Each eyepiece of a binocular microscope slides into one of these parts, which stands on a 3 mm plate with a 25 mm reamed hole. Measured from the plate's outer face, the eyepiece's shoulder must rest at 39 mm to put its 22 mm field stop in the image; its barrel is 29.96 mm across and 20 mm long, though customers may bring longer ones, a glass prism can lie directly against the plate's inner face, and two screw heads, 4 mm across, sit 20.5 mm from the tube's axis. A hand may rest on the eyepiece with 25 N, 72 mm above the plate, the surface is wiped with 70% ethanol, and 4,000 are needed a year.

The part sets an eyepiece's height and centre, so its end face, bore and spigot must run true to each other. Turning from 6061 tube does that and wastes less than solid bar, though over half of the tube still goes to chips: its hole can be no wider than the 22.4 mm opening under the bore, which leaves at least 23.8 cm³ of metal for a part of 11.1 cm³.

The bore is 30 mm and 36 mm deep, which leaves 16 mm for barrels longer than the usual 20. Below it a 3 mm floor has a 22.4 mm opening, just wider than the field.

The outside is 35 mm. That gives a 2.5 mm wall and stays 1 mm clear of the screw heads.

A spigot of 24.96 mm centres the tube in its plate. It is 2.9 mm long, so it ends 0.1 mm short of the prism. Round it a flat shoulder, 5 mm wide, is glued down. The hand's 25 x 72 = 1,800 N mm pulls on that ring with 1,800 x 17.5 / 54,500 = 0.6 MPa, little for a structural adhesive, and no screws are needed.

Chamfers at the mouth lead the eyepiece in. Anodising stands the wiping.

The model, in FreeCAD:

```python
"""Eyepiece tube."""

import FreeCAD as App
import Part
from FreeCAD import Vector

LID_T = 3
TUBE_L = 39

# (radius, height), with the chamfers drawn in
profile = [
    (11.2, 0.1 - LID_T),
    (12.48 - 0.3, 0.1 - LID_T),
    (12.48, 0.1 - LID_T + 0.3),
    (12.48, 0),
    (17.5, 0),
    (17.5, TUBE_L - 0.4),
    (17.5 - 0.4, TUBE_L),
    (15 + 0.5, TUBE_L),
    (15, TUBE_L - 0.5),
    (15, 3),
    (11.2, 3),
]

points = [Vector(r, 0, z) for r, z in profile]
face = Part.Face(Part.makePolygon(points + points[:1]))
result = face.revolve(Vector(0, 0, 0), Vector(0, 0, 1), 360)

Part.show(result)
```
